An air cylinder behind a machine's frame plate carries the weight of a lifting slide in front of it; this part links the two. From the slide's flat back, the frame plate lies between 39 and 64.4 mm, and the cylinder's upright rod is centred at 100.4 mm. The rod ends in an M12 × 1.25 thread, 24 mm long. The link passes through a slot in the plate, 34 mm wide and 145.4 high, and moves 104 mm up and down in it. The slide is 17 mm aluminium and can be drilled from the front. The rod pushes up with as much as 630 N, all the time. One is needed per machine, 120 a year.

This is a short cantilever: 630 N at 100.4 mm gives 63 N m at the slide. A 25.4 mm square bar of C45 carries it at about 23 MPa, even with the screw hole in its end. Bright square bar needs no milling on its sides: it is sawn, faced square at the front end, and drilled and tapped in a jig. The facing is needed because that end alone sets the bar square to the slide: a saw cut 0.2 mm out of true across it would put the rod's thread 0.8 mm out of place.

The bar is 115 mm long, which leaves 14.6 mm beyond the rod's centre. It has 4.3 mm of room on each side of the slot and 8 mm above and below at the ends of travel. An M10 thread, 23 mm deep in the front end, takes one screw through the slide. The M12 × 1.25 thread runs right through the bar, so the rod can be screwed in to the right height and locked with a nut.

The model, in CadQuery:

```python
"""Balancer lug. Along y from the back of the slide."""

import cadquery as cq

PITCH = {3: 0.5, 4: 0.7, 5: 0.8, 6: 1, 8: 1.25, 10: 1.5, 12: 1.75, 30: 2}
BLOCK = {15: (28, 34, 61, (26, 26), 4, 5), 20: (30, 44, 92, (50, 32), 5, 6), 25: (40, 48, 84, (35, 35), 6, 8), 30: (45, 60, 97, (40, 40), 8, 10)}
STEEL_SEAT = 1
PLATE_T = 25.4
SLIDE_Y = STEEL_SEAT - BLOCK[25][0]
FOOT_H = 36
BALANCER_Y = PLATE_T + FOOT_H
LUG = 25.4
LUG_END = 76


def tap(body, face, at, m, depth):
    """Blind tapped hole, drilled three pitches deeper than its thread."""
    pitch = PITCH[m]
    return (
        body.faces(face).workplane(origin=at).hole(m, depth)
        .faces(face).workplane(origin=at).hole(m - pitch, depth + 3 * pitch)
    )


lug = cq.Workplane("XY").box(LUG, LUG_END - SLIDE_Y, LUG, centered=(True, False, True))
lug = tap(lug, "<Y", (0, 0, 0), 10, 23)
lug = lug.faces("<Z").workplane(origin=(0, BALANCER_Y - SLIDE_Y, 0)).hole(12)

result = lug
```
